- Carries the two rear wheel gearmotors of a cleaning robot and swings ±0.94° so that all wheels touch the floor.
- Datum: middle of the swing axis, which runs along y. x points across the robot, z up.
- Pivot block from the chassis: x ±16, y ±32.3, z −16 to +78, with a 12 mm pin on the axis. Two flanged bushes run on the pin: outside 14, length 5, flange 20 × 1.
- Gearmotors lie along x at z = 0: 60 square for 58 mm, then 57 round for 86 mm. Their faces are at x = ±164, on aluminium end plates 4 thick, y ±37.5, z −31 to +36.
- Motor plugs point up at x = ±70 and need 24 mm.
- Stop pads, 20 across, at x = ±122, undersides at z = 38. They need 2 mm of free travel.
- Chassis window: y ±39.5.
- Load: 450 N on the pin, wheels at x = ±205. Wet floors.
- 40 a year.

The beam must wrap round two motors and let the pivot block through from above, so an open channel turned downward fits: 75 × 50 × 4, sawn to 328. Its legs stand 67 apart and leave 3.5 beside each gearbox. The motors go in from below.

The web is cut away for 36 mm at the middle, which leaves 2 on each side of the block at rest, and about 1.4 at full swing. That is also the weakest section: two legs 45 high with a 14 mm bore. Half the load at each wheel gives 225 N × 0.205 m = 46 N m, or about 26 MPa, which 6063-T6 carries easily.

Elsewhere the web's top lies at z = 36, so each pad has its 2 mm. Two 24 mm holes pass the plugs. The end plates are welded on, and the bush bores are reamed afterwards, since welding would pull them out of line.

The model, in FreeCAD:

```python
"""Axle beam. A channel 75 x 50 x 4, in which the rear gearmotors hang. It swings, so that all four wheels bear over a step of 6, and hard pads above its web stop it at 0.94 degrees. Its origin lies on the pivot, amid the axle."""

import FreeCAD as App
import Part
from FreeCAD import Vector

AXLE_Z = 94
TUB_W = 336
TUB_T = 4
TUB_IN = TUB_W / 2 - TUB_T
ROCKER_HALF = 37.5
ROCKER_Z = (80, 130)
PIVOT_W = 32
PIVOT_BUSH = (14, 5, 20)


def both(v):
    return (-v, v)


def block(x0, x1, y0, y1, z0, z1):
    return Part.makeBox(x1 - x0, y1 - y0, z1 - z0, Vector(x0, y0, z0))


low, top = (z - AXLE_Z for z in ROCKER_Z)
beam = block(*both(TUB_IN), *both(ROCKER_HALF), low, top)
beam = beam.cut(block(*both(TUB_IN), *both(ROCKER_HALF - TUB_T), low, top - TUB_T))
beam = beam.cut(block(*both(PIVOT_W / 2 + 2), *both(ROCKER_HALF), top - TUB_T - 1, top))
beam = beam.cut(Part.makeCylinder(PIVOT_BUSH[0] / 2, 2 * ROCKER_HALF, Vector(0, -ROCKER_HALF, 0), Vector(0, 1, 0)))
for x in both(70):
    beam = beam.cut(Part.makeCylinder(24 / 2, TUB_T, Vector(x, 0, top - TUB_T)))  # motor plugs

result = beam
Part.show(result)
```
